This part ends a robot's forearm and holds the tilting hand between two arms, with the motors that drive it. Origin: where tilt axis (y) and forearm axis (x, rearward) cross.

- Forearm face at x = 305: 48 mm pilot bore, eight 6.6 mm holes on a 61 mm circle. A 5 mm dowel stands 8 mm out of it at z = 46, midway between two of the holes. Screws come from the forearm's side.
- Hand: 119 wide, radius 57. Its nose, radius 48, swings ±135 degrees. At zero, with the nose forward, a 4 mm setting pin along y lies in a groove in the hand's rim, on the +y side at x = -21.6, z = 52.2.
- A reducer on the +y side and a bearing cap on the other: 72 mm spigots from y = ±61 to ±69, each with eight M4 screws on an 82 mm circle.
- Two motors, 60 mm square and 108 long. Belts set their axes at x = 190 on the reducer's side and 127.5 on the cap's. Each bolts to a 5 mm plate that slides to tension its belt. Four M4 screws hold the plate, ±11 along x and ±39.5 along z from the motor's axis.
- Belts run outside y = ±74, under covers with seven M4 screws each: one at x = -52, z = 0, the others at x = 0, 88 and 172, z = ±52.
- Four leads leave toward the forearm.
- Moment at the rear face 250 N m. IP65. 400 a year.

The belts put the motors 62.5 mm apart, so two 60 mm frames fit side by side with 2.5 mm between them. They face opposite ways, and each has its belt along one arm. The body round them is one cored A356 casting, light and stiff, milled at its seats.

The arms leave a gap of 122 mm, 1.5 clear of the hand on each side. Behind the gap the casting is scooped to a 50 mm radius along both 135 degree positions, so the nose clears it by 2 mm.

Each side is milled in steps: 74 for the cover, 69 for the reducer or cap, 60 for the motor's plate. A window lets the motor through. The M4 holes round each 72 mm bore come out in the gap, so their screws go in with threadlocker, which also seals the threads.

A collar of 109 mm meets the forearm with a spigot 4 mm high. The moment pulls the outermost M6 screws with 4 × 250 / (8 × 0.061) = 2 kN, so their threads are 13.5 deep. The 20 mm end wall has a 40 mm hole for the leads and their grommet.

CAD program (FreeCAD, mm):

```python
"""Wrist fork."""

import math

import FreeCAD as App
import Part
from FreeCAD import Vector

FOREARM = 1005
DRAFT = 1.2  # degrees on cast walls
PLAY = 0.04
LEAD, O_LEAD = 0.5, 1  # lead-in chamfer: plain, and where an O-ring enters
PITCH = {3: 0.5, 4: 0.7, 5: 0.8, 6: 1, 8: 1.25, 10: 1.5, 12: 1.75, 16: 2}
CORE_HOLE = {3: 2.5, 4: 3.3, 5: 4.2, 6: 5, 8: 6.8, 10: 8.5, 12: 10.2, 16: 14}
DRILL_POINT = 140
JOINT_DOWEL = (5, 16)
MARK_W = 4  # at an axis's zero a setting pin of this size lies in the grooves on both sides of the joint


def frame(origin, x_dir, z_dir):
    return App.Placement(origin, App.Rotation(x_dir, z_dir.cross(x_dir), z_dir, "ZXY"))


XY = App.Placement()
XZ = frame(Vector(0, 0, 0), Vector(1, 0, 0), Vector(0, -1, 0))


def across_x(x, way=1):
    """A plane square to x that faces way; its x is the piece's z."""
    return frame(Vector(x, 0, 0), Vector(0, 0, 1), Vector(way, 0, 0))


def across_y(y, way=1, x=0):
    """A plane square to y that faces way; its x is the piece's x."""
    return frame(Vector(x, y, 0), Vector(1, 0, 0), Vector(0, way, 0))


def across_z(z, way=1, x=0):
    return frame(Vector(x, 0, z), Vector(1, 0, 0), Vector(0, 0, way))


def polar(r, angle):
    return r * math.cos(math.radians(angle)), r * math.sin(math.radians(angle))


def ring(pcd, count, start=0):
    return [polar(pcd / 2, start + k * 360 / count) for k in range(count)]


def corners(a, b):
    return [(a, b), (-a, b), (-a, -b), (a, -b)]


def outline(points, nose=0):
    """A face through points (x, y) or (x, y, corner radius); a nose closes it with a half circle of that radius."""
    spots = [Vector(p[0], p[1], 0) for p in points]
    bends = []
    for i, p in enumerate(points):
        at = spots[i]
        r = p[2] if len(p) > 2 else 0
        if r:
            before = (spots[i - 1] - at).normalize()
            after = (spots[(i + 1) % len(spots)] - at).normalize()
            half = before.getAngle(after) / 2
            reach = r / math.tan(half)
            middle = at + (before + after).normalize() * (r / math.sin(half) - r)
            bends.append((at + before * reach, middle, at + after * reach))
        else:
            bends.append((at, None, at))
    edges = []
    for i, (start, middle, end) in enumerate(bends):
        last = bends[i - 1][2]
        if i == 0 and nose:
            edges.append(Part.Arc(last, Vector(-nose, 0, 0), start).toShape())
        else:
            edges.append(Part.LineSegment(last, start).toShape())
        if middle is not None:
            edges.append(Part.Arc(start, middle, end).toShape())
    return Part.Face(Part.Wire(edges))


def oblong(x0, x1, y0, y1, r=0):
    return outline([(x0, y0, r), (x1, y0, r), (x1, y1, r), (x0, y1, r)])


def disc(d):
    return Part.Face(Part.Wire([Part.makeCircle(d / 2)]))


def slot(a, b, width):
    a, b = Vector(a[0], a[1], 0), Vector(b[0], b[1], 0)
    along = (b - a).normalize() * (width / 2)
    aside = Vector(-along.y, along.x, 0)
    return Part.Face(Part.Wire([
        Part.LineSegment(a - aside, b - aside).toShape(),
        Part.Arc(b - aside, b + along, b + aside).toShape(),
        Part.LineSegment(b + aside, a + aside).toShape(),
        Part.Arc(a + aside, a - along, a - aside).toShape(),
    ]))


def turned(profile, plane=XY):
    """Revolves points (r, z) or (r, z, corner radius) about the plane's z."""
    face = outline(profile).transformed(XZ.toMatrix())
    return face.revolve(Vector(0, 0, 0), Vector(0, 0, 1), 360).transformed(plane.toMatrix())


def prism(face, z0, z1, plane=XY):
    """Extrudes a face from z0 to z1 along the plane's z."""
    solid = face.translated(Vector(0, 0, z0)).extrude(Vector(0, 0, z1 - z0))
    return solid.transformed(plane.toMatrix())


def tapered(profile, z0, z1, taper, plane=XY):
    """Lofts profile(inset) from z0 to z1 along the plane's z; it narrows toward z1."""
    inset = abs(z1 - z0) * math.tan(math.radians(taper))
    wires = [profile(i).OuterWire.translated(Vector(0, 0, z)) for i, z in ((0, z0), (inset, z1))]
    return Part.makeLoft(wires, True, True).transformed(plane.toMatrix())


def rod(d, z0, z1, plane=XY):
    return prism(disc(d), z0, z1, plane)


def drill(part, kind, plane, spots, d, depth, through=False):
    """Cuts a group of holes: "ream" or "tap"."""
    r = d / 2
    if through:
        profile = [(0, 0), (r, 0), (r, -depth), (0, -depth)]
    else:
        core, floor = (CORE_HOLE[d] / 2, depth + 2 * PITCH[d]) if kind == "tap" else (r, depth)
        step = [(r, -depth), (core, -depth)] if kind == "tap" else []
        profile = [(0, 0), (r, 0), *step, (core, -floor), (0, -floor - core / math.tan(math.radians(DRILL_POINT / 2)))]
    tool = turned(profile)
    return part.cut([tool.translated(Vector(x, y, 0)).transformed(plane.toMatrix()) for x, y in spots])


def rim_mark(face, angle, r):
    """The plane of a zero mark in the rim of a round face."""
    turn = App.Placement(Vector(0, 0, 0), App.Rotation(Vector(0, 0, 1), angle))
    return face * turn * App.Placement(Vector(r, 0, 0), App.Rotation())


def seat(d, depth, floor, lead=LEAD):
    """A bore from its floor up along the plane's z, with a lead-in at its mouth."""
    r = d / 2
    return turned([(0, 0), (r, 0), (r, depth - lead), (r + lead, depth), (0, depth)], floor)


def blended(part, boss, radius):
    """Adds a boss to the part, and fillets the seam round its foot."""
    skin, own = boss.Shells[0], Part.Compound(boss.Edges)
    part = part.fuse(boss).removeSplitter()
    seam = []
    for e in part.Edges:
        middle = Part.Vertex(e.valueAt((e.FirstParameter + e.LastParameter) / 2))
        if middle.distToShape(skin)[0] < 0.01 and middle.distToShape(own)[0] > 0.01:
            seam.append(e)
    return part.makeFillet(radius, seam)


FOREARM_Z = (199, 700)
TIP_PILOT = 48
FORK_SCREWS, FORK_DOWEL = ring(61, 8, 22.5), [polar(46, 0)]
FORK_R, FORK_HALF, FORK_GAP, FORK_WEB, PLATE_Y = 58, 74, 61, 69, 60
FORK_REAR = [(180, FORK_R, 30), (227, 45, 9)]
COLLAR_X, COLLAR_R, SCOOP_R = FOREARM - FOREARM_Z[1], 54.5, 50
MOTOR5_X, MOTOR6_X = 190, 127.5
ARM_BORE = 72
ARM_SCREWS = ring(82, 8)
COVER_SCREWS = [(-52, 0), *[(x, z) for x in (0, 88, 172) for z in (-52, 52)]]
PLATE_SCREWS = corners(11, 39.5)
COLLAR_FACE, COLLAR_WALL, COLLAR_SPIGOT = across_x(COLLAR_X), 20, (TIP_PILOT - PLAY, 4)
MARK5_ANGLE, MARK5_R = -112.5, 56.5
FORK_MARK = rim_mark(across_y(FORK_HALF), MARK5_ANGLE, MARK5_R)
MARK_PAD = across_z(-62, -1, x=200)


def wrist_outline():
    lower = [(x, -z, c) for x, z, c in FORK_REAR]
    return outline([(0, -FORK_R), *lower, *FORK_REAR[::-1], (0, FORK_R)], FORK_R)


def belt_room(front=True):
    """The pocket under each cover: whole, or only the deeper part that takes the motor plates."""
    x, r = (0, 0) if front else (92, 6.5)
    points = [(x, -46, r), (207, -46, 6.5), (221.5, -33, 6.5), (221.5, 33, 6.5), (207, 46, 6.5), (x, 46, r)]
    return outline(points, 46 if front else 0)


def scoops(r):
    return [rod(2 * r, 0, 200, frame(Vector(0, 0, 0), Vector(0, 1, 0), Vector(1, 0, side))) for side in (1, -1)]


def fork_room():
    """The motors' room, with its windows and the way into the collar."""
    room = prism(outline([(94, -51, 5), (184, -51), (221, -41, 4), (221, 41, 4), (184, 51), (94, 51, 5)]), -50, 50, XZ)
    room = room.fuse(prism(oblong(95.5, 221, -32, 32, 3), -FORK_HALF - 6, FORK_HALF + 6, XZ)).removeSplitter()
    # motor 5 slides into this to tension its belt
    room = room.fuse(prism(oblong(200, 222.3, -32, 32, 3), 0, -PLATE_Y - 1, XZ)).removeSplitter()
    for scoop in scoops(SCOOP_R + 3.5):
        room = room.cut(scoop)
    way_in = turned([(0, 190), (45, 190), (45, COLLAR_X - 40), (38, COLLAR_X - COLLAR_WALL, 4), (20, COLLAR_X - COLLAR_WALL),
                     (20, COLLAR_X + 10), (0, COLLAR_X + 10)], across_x(0))
    return room.fuse(way_in).removeSplitter()


def fork_skin():
    skin = prism(wrist_outline(), -FORK_HALF - 5, FORK_HALF + 5, XZ)
    # the rear wall leans in both ways from the parting at z = 0
    rear, lean = FORK_REAR[-1][0] - 0.05, 70 * math.tan(math.radians(DRAFT))
    skin = skin.common(prism(outline([(-80, -70), (rear - lean, -70), (rear, 0), (rear - lean, 70), (-80, 70)]), -90, 90, XZ))
    skin = blended(skin, rod(2 * COLLAR_R, 180, COLLAR_X + 10, across_x(0)), 10)
    skin = blended(skin, tapered(lambda i: slot((0, -15), (0, 15), 18 - 2 * i), -12, 0, 4, MARK_PAD), 3)
    for way in (1, -1):
        skin = skin.cut(tapered(lambda i: oblong(-90 + i, 60 - i, -FORK_GAP + i, FORK_GAP - i, 5 - i), 0, 70 * way, -1))
    for scoop in scoops(SCOOP_R):
        skin = skin.cut(scoop)
    skin = skin.removeSplitter()
    rims = [e for e in skin.Edges if isinstance(e.Curve, Part.Ellipse) and abs(abs(e.CenterOfMass.z) - FORK_R) < 0.01]
    return skin.makeFillet(4, rims)


part = fork_skin().cut(fork_room())
r, high = COLLAR_SPIGOT[0] / 2, COLLAR_SPIGOT[1]
part = part.cut(turned([(60, 0), (r, 0), (r, high - LEAD), (r - LEAD, high), (0, high), (0, 12), (60, 12)], COLLAR_FACE))
for side in (1, -1):
    part = part.cut(prism(oblong(-70, 240, -70, 70), 0, 10, across_y(side * FORK_HALF, side)))
    part = part.cut(prism(belt_room(), 0, 10, across_y(side * FORK_WEB, side)))
    part = part.cut(prism(belt_room(False), 0, 20, across_y(side * PLATE_Y, side)))
    part = part.cut(seat(ARM_BORE, FORK_WEB - FORK_GAP + 1, across_y(side * (FORK_GAP - 1), side), O_LEAD))
    x = MOTOR5_X if side > 0 else MOTOR6_X
    part = drill(part, "tap", across_y(side * FORK_HALF, side), COVER_SCREWS, 4, 8)
    part = drill(part, "tap", across_y(side * FORK_WEB, side), ARM_SCREWS, 4, 9.5, True)
    part = drill(part, "tap", across_y(side * PLATE_Y, side, x=x), PLATE_SCREWS, 4, 10, True)
part = drill(part, "tap", COLLAR_FACE, FORK_SCREWS, 6, 13.5)
part = drill(part, "ream", COLLAR_FACE, FORK_DOWEL, JOINT_DOWEL[0], JOINT_DOWEL[1] / 2 + 1)
part = drill(part, "tap", MARK_PAD, [(0, -15), (0, 15)], 4, 4)
part = part.cut(prism(slot((0, 0), (2 * MARK_W, 0), MARK_W), 1, -(FORK_HALF - FORK_GAP + 1), FORK_MARK))

result = part.removeSplitter()
Part.show(result)
```
